- The pivot of a sextant's index arm. A sideways shift of 0.02 mm spoils the reading by a minute.
- Datum: the arm's underside, z = 0, on the pivot axis.
- Arm: 3 mm thick, with an 8 mm reamed hole on the axis. Two M3 screws come through at (5.9, -15.3) and (10.8, 12.3) and reach z = -4.
- Frame recess: 41 mm across, floor at z = -4.5.
- Brass bearing shell: bore tapering 1:4, from 12.93 mm at z = -4.3 to 7.88 mm at z = -24.5.
- Below it a 0.8 mm spring space, then a washer 1.5 mm thick with a 7.7 mm hole, 6.2 mm across its flats. An M4 screw enters 7 mm from below.
- The spring pulls with 15 N. The arm swings 67.5 degrees, oiled, in salt air.
- 400 a year.

Phosphor bronze runs well on brass when oiled and can be lapped into its shell, so I turn the journal from bronze bar. Its taper starts at 13 mm and runs past the shell's small end. The spring can therefore keep drawing it in as it wears.

The arm sits on a disc 39 mm across. That leaves 1.6 mm of metal outside the M3 threads and 1 mm of room all round in the recess. At 4 mm thick it gives the screws their full thread, yet clears the shell by 0.3 mm, so only the taper bears. A 7.98 mm spigot centres the arm.

The tail has two milled flats, 6 mm apart and 1.3 mm long. This is shorter than the washer, so the screw clamps the washer and not the tail. The M4 thread is 9 mm deep.

CAD program (FreeCAD, mm):

```python
"""Journal. The face that carries the arm is z = 0."""

import FreeCAD as App
import Part
from FreeCAD import Vector

PITCH = {2: 0.4, 2.5: 0.45, 3: 0.5, 4: 0.7, 5: 0.8}  # ISO coarse threads
LIMB_T = 12.5
READING = 68
JOURNAL_D, TAPER, DISC_D, DISC_T, SPIGOT_D, SPIGOT_H = 13, 1 / 4, 39, 4, 8, 2.5  # a taper centre, lapped into its shell and drawn in by the wave washer
SHELL_DROP = 10
WAVE_H = 0.8
TAIL_D, TAIL_FLATS, TAIL_H, TAIL_TAP = 7.5, 6, 1.3, 9
ARM_Z = 2
JOURNAL_L = LIMB_T + ARM_Z + SHELL_DROP + WAVE_H
SIGHT, BEAM = 2, 46
HORIZON_ANGLE = (SIGHT + BEAM) / 2
INDEX_AT = HORIZON_ANGLE - READING / 2
FLANGE_HOLES = [(8.5, y) for y in (-14, 14)]


def turned(*profile):
    """A revolve about z through (diameter, z) corners."""
    points = [Vector(d / 2, 0, z) for d, z in profile]
    face = Part.Face(Part.makePolygon(points + points[:1]))
    return face.revolve(Vector(0, 0, 0), Vector(0, 0, 1), 360)


def blind_tap(d, depth, z):
    """A tapping hole that goes up from z, with its drilled run-out."""
    start = Vector(0, 0, z)
    thread = Part.makeCylinder(d / 2, depth, start)
    drill = Part.makeCylinder((d - PITCH[d]) / 2, depth + 2.5 * PITCH[d], start)
    return thread.fuse(drill)


def journal_at(drop):
    """The taper's diameter, so far below the arm."""
    return JOURNAL_D - (drop - DISC_T) * TAPER


d, end = journal_at(JOURNAL_L), -JOURNAL_L - TAIL_H
journal = turned((0, end), (TAIL_D, end), (d, -JOURNAL_L), (JOURNAL_D, -DISC_T), (DISC_D, -DISC_T), (DISC_D, 0),
                 (SPIGOT_D - 0.02, 0), (SPIGOT_D - 0.02, SPIGOT_H), (0, SPIGOT_H))

flats = Part.makeCompound([
    Part.makeBox(2 * d, d - TAIL_FLATS / 2, TAIL_H, Vector(-d, y, end))
    for y in (-d, TAIL_FLATS / 2)
])
flange_screws = Part.makeCompound([
    Part.makeCylinder(3 / 2, DISC_T, Vector(x, y, -DISC_T))
    for x, y in FLANGE_HOLES
])
flange_screws.rotate(Vector(0, 0, 0), Vector(0, 0, 1), INDEX_AT)

result = journal.cut(flats).cut(blind_tap(4, TAIL_TAP, end)).cut(flange_screws)
Part.show(result)
```
